A film slitter sucks its edge trim away. This pipe takes the trim across the machine and down the inside of a side frame. Datum: centre of the lower open end; x across the machine, z up.

- Lower end: looks down; a hose of 45 bore is pushed over it.
- Upper end: at x 1429.5, z 570, looking along +x. A clamp block is welded to it.
- A nozzle tube of 40 outside slides into the upper end, up to 700 deep, and is reset by hand.
- A second clamp, bore 45.3, is welded round the horizontal run between x 840 and 870.
- A flat mounting plate is welded to the vertical run at x −22.5, reaching up to z 432. It is 3 thick and lies on the side frame, whose face at x −25.5 runs on down past the lower end.
- Ribbons of film up to 125 µm thick must pass without catching.
- Dry hall. 60 a year.

The hose and the second clamp fix the outside at 45. A 2 mm wall leaves a bore of 41, so the 40 nozzle slides with 0.5 all round. I use S235 tube because two blocks and a plate are welded to it.

One bend joins the two runs, so there is no joint inside for film to catch on. Its centre-line radius is 90, twice the tube's diameter.

The bend begins at z 480, above the mounting plate's top at 432, so the plate lies on straight tube. The horizontal run is straight from x 90 to 1429.5. That is 1340 long, and the nozzle needs 700. Both ends are cut square.

The side frame leaves 3 beside the lower end, and the hose's wall and clip must fit in that. A wall of 2 and a band of 0.7 take 2.7, with the clip's screw turned away from the frame. A thicker hose doesn't go on.

The part in CadQuery (millimetres):

```python
"""Trim pipe. It takes a nozzle's trim across the machine, and down the far side frame.

Origin: centre of the lower open end; x runs across the machine. Here y is up, which is the brief's z.
"""

import cadquery as cq

FRAME_IN = 1175
TRIM_TUBE = (45, 2)
TRIM_BEND = 90
TRIM_DROP = 570
TRIM_CLAMP_X = 280
TRIM_BRACKET = (64, 120, 3)
TRIM_SPAN = TRIM_CLAMP_X + FRAME_IN - TRIM_BRACKET[2] - TRIM_TUBE[0] / 2


def bent_tube(d, wall, first, second):
    way = (
        cq.Workplane("XY")
        .moveTo(0, 0)
        .lineTo(0, first - TRIM_BEND)
        .tangentArcPoint((TRIM_BEND, first), relative=False)
        .lineTo(second, first)
    )
    return cq.Workplane("XZ").circle(d / 2).circle(d / 2 - wall).sweep(way)


result = bent_tube(*TRIM_TUBE, TRIM_DROP, TRIM_SPAN)
```
